When a delivery robot backs into its dock, two live copper plates (43.8 V, 8 A) in its rear must meet sprung contacts; this part carries and insulates them. Seen from behind, with the origin midway between the plates, each plate is 80 x 15 mm, 20 mm above or below, with M4 studs 28 mm to either side. Two steel struts 30 mm wide stand at ±91 mm, with clearance holes for M4 screws 22 mm above and below, and a clinched nut at mid-height that sticks 2 mm inwards. The outer cover's outside lies 3.5 mm behind the struts' inner faces, and the plates must stand clear of it. The cover is steel, with an opening of 96 x 64 mm centred on the origin, its corners rounded to 6 mm, and a 10 mm hole over each of the struts' four clearance holes, for the screw's head. Docking pushes with up to 115 N. Indoors, wiped with alcohol, 200 a year.

An insulator that also takes a push of 115 N suits acetal: it is tough and machines cleanly. A mould wouldn't pay at 200 a year, so I mill it from plate.

The flange, 212 x 66 x 8 mm, lies across the inside of both struts, so docking pulls on its four screws, with 29 N each. These thread straight into the plastic. A boss of 94 x 62 mm rises 4 mm between the struts and ends 0.5 mm outside the cover, so the copper is backed by plastic and well clear of steel.

Four 4.5 mm holes pass the studs, and two 10 mm holes swallow the struts' clinched nuts. At the boss's edge the push gives 2.5 N m, or under 4 MPa in the 8 mm flange.

Boss, outline and holes are all cut from one side; the second setting only faces off the back.

CAD program (OpenSCAD, mm):

```openscad
// Charging block. The insulator across the rear struts: z = 0 lies on their inside, and the boss looks out through the skirt.

$fn = 96;

STRUT_Y = 91;
STRUT_W = 30;
CONTACT_PITCH = 40;
CONTACT_STUDS = 56;
CHARGE_FLANGE = [2 * STRUT_Y + STRUT_W, 66, 8];
CHARGE_BOSS = [94, 62, 4];
CHARGE_R = 5;
CHARGE_SCREWS = [2 * STRUT_Y, 44];
HEAD_HOLE = 10;  // clears the head or the clinch nut of an M4 screw
CLEAR_4 = 4.5;
eps = 0.01;

// The four corners of a rectangle a by b.
function grid(a, b) = [for (i = [-1, 1], j = [-1, 1]) [i * a / 2, j * b / 2]];

// Round holes of diameter d at their spots.
module circles(d, where) {
    for (p = where)
        translate(p)
            circle(d = d);
}

module rounded_rectangle(l, w, r) {
    offset(r = r)
        square([l - 2 * r, w - 2 * r], center = true);
}

difference() {
    union() {
        translate([0, 0, -CHARGE_FLANGE[2]])
            linear_extrude(CHARGE_FLANGE[2])
                rounded_rectangle(CHARGE_FLANGE[0], CHARGE_FLANGE[1], CHARGE_R);
        translate([0, 0, -eps])
            linear_extrude(CHARGE_BOSS[2] + eps)
                rounded_rectangle(CHARGE_BOSS[0], CHARGE_BOSS[1], CHARGE_R);
    }
    translate([0, 0, -CHARGE_FLANGE[2] - eps])
        linear_extrude(CHARGE_FLANGE[2] + CHARGE_BOSS[2] + 2 * eps) {
            circles(4, grid(CHARGE_SCREWS[0], CHARGE_SCREWS[1]));
            circles(CLEAR_4, grid(CONTACT_STUDS, CONTACT_PITCH));
            circles(HEAD_HOLE, [[-STRUT_Y, 0], [STRUT_Y, 0]]);
        }
}
```
